- Second reduction gear of a steering servo, running free on the slower output spindle, Ø1.59.
- Zero height is the top face of the bush it rests on, whose flange is Ø3 x 0.4. The output wheel's underside is at 2.45.
- Input: a 10-tooth pinion, module 0.2, shift +0.4, from -0.6 to 0.95; reduction 4.5:1. The wheel below that pinion has its top at -0.6.
- Output: a 42-tooth wheel, module 0.2, shift -0.4, from 0.95 to 1.95, to be driven at 42:13.
- Both neighbours turn on one axis, 5.5 mm away. The room is 10 mm wide.
- The gear is put in before the spindle, which then comes down from above and must find the bore.
- At stall the output teeth carry 13 N; the unloaded speed is about 2,450 rpm. Greased.
- 5,000 a year. The shop cuts no teeth under module 0.3.

The ratios and centres fix a 45-tooth wheel and a 13-tooth pinion, both of module 0.2. That is too fine for the shop's hobs, so both are moulded as one piece in 42CrMo4. The bore is broached after sintering, and gauged to +0.016 / -0.006 after hardening.

The wheel is 9.24 mm across and clears the room by 0.38 a side. Its 0.75 mm face leaves 0.4 mm to the wheels above and below, for end play and tilt.

Before the spindle arrives, nothing would hold the gear central. A recess in its underside, Ø3.15 and 0.2 deep, therefore nests over the bush's flange. A lead-in at the top of the bore catches the spindle.

The pinion ends 0.15 mm below the output wheel. Its wall is thin, 0.33 mm between bore and tooth root. Tooth stress is about 13 / (1 x 0.2 x 0.3) = 220 MPa.

The part in CadQuery (millimetres):

```python
"""Gear 2, from the underside of its wheel, which lies 0.2 mm below the top face of the bush. The constants in _Z are heights above the case's underside."""

import math
import cadquery as cq

POST_Z = 13.9
LEAD_IN = 0.3
SLIM_LEAD_IN = LEAD_IN * math.tan(math.radians(30))  # width of a lead-in in a thin wall
MESHES = [(0.15, 11, 44, 0.4), (0.2, 10, 45, 0.4), (0.2, 13, 42, 0.4), (0.25, 11, 33, 0.4)]
PRESSURE_ANGLE, BACKLASH = 20, (0.03, 0.03, 0.025, 0.025)  # of each mesh, taken off the wheel's teeth
SPINDLE_D, PIVOT_D = 1.6, 1.2  # the output gear's spindle carries gear 2, and steps down to its lower pivot
OUT_BUSH = (PIVOT_D, 2.5, 1.8, 3, 0.4)
THRUST_Z = POST_Z + OUT_BUSH[4]  # face of the bush's flange, which the gear runs on
END_PLAY = 0.15
NEST_DEPTH, NEST_PLAY = 0.2, 0.15  # gear 2 nests over the bush's flange, which centres it until the spindle comes
FACES, WHEEL_GAP, OUT_GAP = {1: 0.6, 2: 0.75, 3: 1}, 0.4, 0.5  # the gaps between the wheels take their end play and tilt
WEB_T, TOOTH_RIM, HUB_LAND = 0.45, 0.5, 0.35  # the wheels are cored down to a web
GEAR_2_Z = THRUST_Z - NEST_DEPTH
GEAR_3_Z = GEAR_2_Z + FACES[2] + WHEEL_GAP
OUT_Z = GEAR_3_Z + FACES[3] + OUT_GAP


def level(z):
    return cq.Workplane("XY", origin=(0, 0, z))


def polar(r, degrees):
    return r * math.cos(math.radians(degrees)), r * math.sin(math.radians(degrees))


def tip_diameter(module, teeth, shift):
    return module * (teeth + 2 + 2 * shift)


def root_diameter(module, teeth, shift):
    return module * (teeth - 2.5 + 2 * shift)


def toothed(plane, module, teeth, shift, thinner=0.0):
    """Involute teeth, 2.25 modules deep, with round roots and a tooth on +x. Each flank is the arc through three of its points."""
    alpha, pitch_r = math.radians(PRESSURE_ANGLE), module * teeth / 2
    base_r, root_r = pitch_r * math.cos(alpha), root_diameter(module, teeth, shift) / 2
    foot_r, tip_r = max(base_r, root_r + module / 4), tip_diameter(module, teeth, shift) / 2
    mid_r = (foot_r + tip_r) / 2
    thickness = module * (math.pi / 2 + 2 * shift * math.tan(alpha)) - thinner

    def half_tooth(r):
        roll = math.acos(min(base_r / r, 1))
        return math.degrees(thickness / (2 * pitch_r) + math.tan(alpha) - alpha - math.tan(roll) + roll)

    pitch = 360 / teeth
    foot, mid, tip = half_tooth(foot_r), half_tooth(mid_r), half_tooth(tip_r)
    outline = plane.moveTo(*polar(foot_r, -foot))
    for k in range(teeth):
        a = k * pitch
        outline = (
            outline.threePointArc(polar(mid_r, a - mid), polar(tip_r, a - tip))
            .threePointArc(polar(tip_r, a), polar(tip_r, a + tip))
            .threePointArc(polar(mid_r, a + mid), polar(foot_r, a + foot))
            .threePointArc(polar(root_r, a + pitch / 2), polar(foot_r, a + pitch - foot))
        )
    return outline.close()


def pinion_teeth(mesh):
    module, teeth, _, shift = MESHES[mesh]
    return module, teeth, shift


def wheel_teeth(mesh):
    module, _, teeth, shift = MESHES[mesh]
    return module, teeth, -shift


def turned(points):
    """The solid turned about z from a profile of (radius, height) points."""
    return cq.Workplane("XZ").polyline(points).close().revolve(360, (0, 0), (0, 1))


def gear_core(bore, height):
    """The bore, gear 2's nest under it, and the lead-in on top."""
    bore_r, nest_r = bore / 2, (OUT_BUSH[3] + NEST_PLAY) / 2
    return turned([
        (0, 0),
        (nest_r, 0),
        (nest_r, NEST_DEPTH),
        (bore_r, NEST_DEPTH),
        (bore_r, height - LEAD_IN),
        (bore_r + SLIM_LEAD_IN, height),  # its spindle comes from above
        (0, height),
    ])


n = 2

bore, height, face = SPINDLE_D, OUT_Z - END_PLAY - GEAR_2_Z, FACES[n]
wheel, pinion = wheel_teeth(n - 1), pinion_teeth(n)

rim_r = root_diameter(*wheel) / 2 - TOOTH_RIM
hub_r = tip_diameter(*pinion) / 2 + HUB_LAND
draft = (face - WEB_T) * math.tan(math.radians(20))
recess = turned([(hub_r, face), (rim_r, face), (rim_r - draft, WEB_T), (hub_r + draft, WEB_T)])

result = (
    toothed(level(0), *wheel, BACKLASH[n - 1])
    .extrude(face)
    .cut(recess)
    .union(toothed(level(face), *pinion).extrude(height - face))
    .cut(gear_core(bore, height))
)
```
